Grooved rollers carry hoses and a sliding frame on overhead rails, and each turns on a fixed bush bolted to one side of a plate. The roller holds two ball bearings, 12 mm bore and 6 mm wide, with their outer faces 30 mm apart. Their inner rings are 15.8 mm across the shoulder; the turning part begins at 16.4 mm. The plate's face is 20 mm from the roller's middle. An M8 bolt with a 16 mm washer clamps the bush to the plate without squeezing the bearings. The worst roller carries about 700 N. Greenhouse air, damp with fertiliser. At 16 in each machine, 4,800 are made a year.

The bush has to carry the inner rings, set the roller's distance from the plate and take the bolt's clamping force. It is one turned piece with a single step.

The seat is 11.97 mm in diameter, so the 12 mm bearings slide on by hand. It is 30.2 mm long for bearings that span 30 mm; the bolt therefore clamps the bush and leaves the rings 0.2 mm free. A collar 4.9 mm thick makes up the rest of the 20 mm to the plate. Its 16 mm diameter backs the inner ring but stays inside the turning part at 16.4 mm.

An 8.2 mm bore passes the M8 bolt. At the collar, 700 N × 15.1 mm bends the hollow section to about 80 MPa, before counting the bolt inside.

At 4,800 a year turning time counts. The stock is 16 mm bright bar, which stays untouched as the collar, and 303 is the free-cutting stainless. A 0.5 mm chamfer leads the bearings on.

CAD program (CadQuery, mm):

```python
"""Roller bush."""

import cadquery as cq

LEAD_CHAMFER = 0.5
ROLLER_OFFSET = 20
BUSH_D, BUSH_BORE, BUSH_COLLAR, BUSH_SEAT = 11.97, 8.2, 16, 30.2
BUSH_L = ROLLER_OFFSET + BUSH_SEAT / 2

bush = (
    cq.Workplane("XY")
    .circle(BUSH_COLLAR / 2)
    .extrude(BUSH_L - BUSH_SEAT)
    .faces(">Z")
    .workplane()
    .circle(BUSH_D / 2)
    .extrude(BUSH_SEAT)
    .faces(">Z")
    .edges()
    .chamfer(LEAD_CHAMFER)
    .faces(">Z")
    .workplane()
    .hole(BUSH_BORE)
)

result = bush
```
